A finger pump's piston is pushed up by a spring at 6.9 N and needs an upper stop, which also guides the stem that passes through it and lets air down past the stem. Measured from the piston's top face at rest, the housing has a 10.5 mm mouth above a ledge at 2.1 mm, and two hooks opposite each other, 70 degrees wide each, that reach in to 9.9 mm across with their undersides at 3.3 mm; below the ledge, the piston's upturned lip leaves 6.35 mm inside at its root and about 6.7 mm at 1.2 mm height. The stem's foot is 5.1 mm across and stands at 0.8 mm, its outside narrows to 4.75 mm over 18 mm, and it moves 6 mm down; yearly need is 2,000,000.

The part is a disc with a sleeve through it, moulded in PP. The 1 mm disc fills the 10.5 mm mouth. The lower half of its edge tapers to 9.9 mm, so it spreads the hooks as it is pushed in and then snaps under them.

A nose reaches 2.3 mm down inside the piston's lip. Its end face, 5.3 to 6.1 mm across, meets the piston's solid web at about 1 MPa and leaves the lip free.

With 3 mm of sleeve above the disc, the guide is 6.3 mm long. Its bore narrows from 5.3 to 5.18 mm upwards, as the stem does. The play is about 0.19 mm on the diameter at rest and 0.3 mm when pressed, which is also the air's way in.

The rim has no play in the housing, so the gate sits on a flat cut 0.6 mm deep.

CAD program (CadQuery, mm):

```python
"""Retainer, upright as fitted. Z = 0 is the disc's underside, 2.3 mm above the piston's top face at rest."""

import cadquery as cq
from math import radians, tan

DRAFT, FINE_DRAFT = (2 * tan(radians(angle)) for angle in (0.8, 0.55))  # change of diameter for each mm along the draw; fine on guides
WALL, ROOT_R = 0.75, 0.25  # mouldings and their inside corners
PLAY = 0.2
MOUTH_BORE = 10.5
CATCH = 0.3
RETAINER_T, SLEEVE_H, NOSE_D, NOSE_L = 1, 4, 6.1, 2.3
GATE_FLAT = 0.6  # on the retainer's rim, keeps the gate's vestige off the housing's mouth
STEM_D = 5.1

guide_d = STEM_D + PLAY  # tapers as the stem does; air for the vent passes here
sleeve_d = guide_d + 2 * WALL + 0.1

# Outline as (diameter, z)
corners = [
    (guide_d, -NOSE_L),
    (NOSE_D, -NOSE_L),
    (sleeve_d, 0),
    (MOUTH_BORE - 2 * CATCH, 0),
    (MOUTH_BORE, RETAINER_T / 2),
    (MOUTH_BORE, RETAINER_T),
    (sleeve_d, RETAINER_T),
    (sleeve_d - DRAFT * SLEEVE_H, SLEEVE_H),
    (guide_d - FINE_DRAFT * (SLEEVE_H + NOSE_L), SLEEVE_H),
]
retainer = (
    cq.Workplane("XZ")
    .polyline([(d / 2, z) for d, z in corners])
    .close()
    .revolve(360, (0, 0), (0, 1))
)

# Inside corners where the sleeve and the nose meet the rim
retainer = (
    retainer.edges("%CIRCLE")
    .filter(lambda e: abs(e.radius() - sleeve_d / 2) < 1e-4)
    .fillet(ROOT_R)
)

# Flat for the gate, between the housing's hooks
retainer = retainer.cut(
    cq.Workplane("XY", origin=(0, MOUTH_BORE / 2, 0))
    .box(MOUTH_BORE, 2 * GATE_FLAT, RETAINER_T, centered=(True, True, False))
)

result = retainer
```
